Cover, rotor and tube of a peristaltic pump pull off its 1.5 mm wall by hand as a cassette, at about 20 N. This part stays and holds them.

Datum: the wall's front face and the motor's axis. The motor's 22 mm pilot stands 0.5 mm proud of the wall. Two of its M3 threads are reachable, at (-15.5, -15.5) and (15.5, 15.5).

The cover's mouth is 63 wide x 62 mm high with 6 mm corners. Its top and bottom walls each have a central window, 9 mm wide, from 17 to 20 mm out; their inner faces there are 30.7 mm from the axis.

The rotor's disc, 36 mm across, lies from 4 to 7 mm out and needs 0.3 mm end play. The 4 mm tube, wound in between disc and a 22 mm radius track, must not creep out. Ethanol may drip on it. Make 4,000 a year.

Locating, latching, carrying the rotor's thrust and keeping the tube in are four jobs for one acetal moulding. Acetal springs back after repeated bending, and 4,000 a year pay for a tool with slides.

A 2.5 mm plate fills the cover's mouth with 0.15 mm a side, so the cover can't turn. Its 22.2 mm bore centres on the motor's pilot, and two screws hold it.

Two catches, 8 mm wide, reach into the windows. Their 45° backs let go under a straight pull. Each must bend 0.7 mm over 15.2 mm: with a 1.75 mm root, 1.5 x 1.75 x 0.7 / 15.2² = 0.8 % strain, which acetal takes many times. The 20 N is an estimate to be tested.

A ring round the bore ends 3.7 mm out, which gives the rotor its 0.3 mm. A second ring, ending 6.5 mm out, stands where the tube went in and leaves about 2 mm beside the disc, too little for the tube.

The part in build123d (millimetres):

```python
"""Pump base."""

from math import copysign
from build123d import *

M3_CLEAR = 3.4
DRAFT = 1
HEAD, HEAD_DEEP, HEAD_R, HEAD_WALL = (67, 66), 26, 8, 2
LOOP_R = 20
TUBE_D = 4
TRACK_R = LOOP_R + TUBE_D / 2
PLATE_T = 2.5
DISC_Z = 4
DISC_T = 3
END_PLAY = 0.3
CATCH_W = 8
CATCH_Z = 17
CATCH_BARB = 0.7
NEMA_PITCH = 31
NEMA_HOLES = [(x * NEMA_PITCH / 2, y * NEMA_PITCH / 2) for x, y in ((-1, -1), (1, 1), (-1, 1), (1, -1))]
LOW = (Align.CENTER, Align.CENTER, Align.MIN)
CUT = Mode.SUBTRACT


def holes(plane, d, points, reach=8):
    """Round holes that reach to both sides of the plane."""
    with Locations(plane), Locations(*points):
        Cylinder(d / 2, 2 * reach, mode=CUT)


def slab(plane, size, radius, height, points=((0, 0),), taper=0, mode=Mode.ADD):
    """Rounded rectangles, extruded from the plane."""
    with BuildSketch(plane) as plan, Locations(*points):
        RectangleRounded(*size, radius)
    extrude(plan.sketch, abs(height), dir=plane.z_dir * copysign(1, height), taper=taper, mode=mode)


def turned(*profile, mode=Mode.ADD):
    """A profile of (radius, z) or (radius, z, fillet), revolved about z."""
    with BuildSketch(Plane.XZ) as section:
        outline(*profile)
    revolve(section.sketch, Axis.Z, mode=mode)


def outline(*corners):
    """A polygon of (x, y) or (x, y, fillet)."""
    face = Face(Wire.make_polygon([c[:2] for c in corners]))
    for x, y, radius in (c for c in corners if len(c) == 3):
        face = face.fillet_2d(radius, [face.vertices().sort_by_distance((x, y, 0))[0]])
    add(face if face.normal_at().Z > 0 else -face)


y, rib = HEAD[1] / 2 - HEAD_WALL - 0.3, DISC_Z + DISC_T - 0.5
with BuildPart() as base:
    turned((TRACK_R - 2, PLATE_T), (TRACK_R - 0.3, PLATE_T), (TRACK_R - 0.4, rib), (TRACK_R - 1.9, rib))  # keeps the tube on the rollers
    with Locations(*NEMA_HOLES[:2]):
        Cone(3.2, 3.4, rib, align=LOW, mode=CUT)
    slab(Plane.XY, (HEAD[0] - 2 * HEAD_WALL - 0.3, 2 * y + 0.3), HEAD_R - HEAD_WALL, PLATE_T, taper=DRAFT)
    turned((11, 0), (13.2, 0), (13, DISC_Z - END_PLAY), (11, DISC_Z - END_PLAY))  # thrust ring for the rotor
    turned((0, 0), (11.1, 0), (11.2, DISC_Z), (0, DISC_Z), mode=CUT)
    holes(Plane.XY, M3_CLEAR, NEMA_HOLES[:2])
    with BuildPart():  # catches; their 45 degree backs let the cassette go at a pull of 20 N
        with BuildSketch(Plane.YZ):
            outline((y - 1.7, PLATE_T), (y + 0.05, PLATE_T), (y - 0.1, CATCH_Z - 0.1), (y + CATCH_BARB, CATCH_Z + CATCH_BARB), (y + CATCH_BARB - 0.02, CATCH_Z + 1.2),
                    (y - 0.6, CATCH_Z + 4), (y - 1.45, CATCH_Z + 4))
            mirror(about=Plane.YZ)
        extrude(amount=CATCH_W, both=True)
        slab(Plane.XY, (CATCH_W, 2 * HEAD[1]), 1, HEAD_DEEP, taper=DRAFT, mode=Mode.INTERSECT)

result = base.part
```
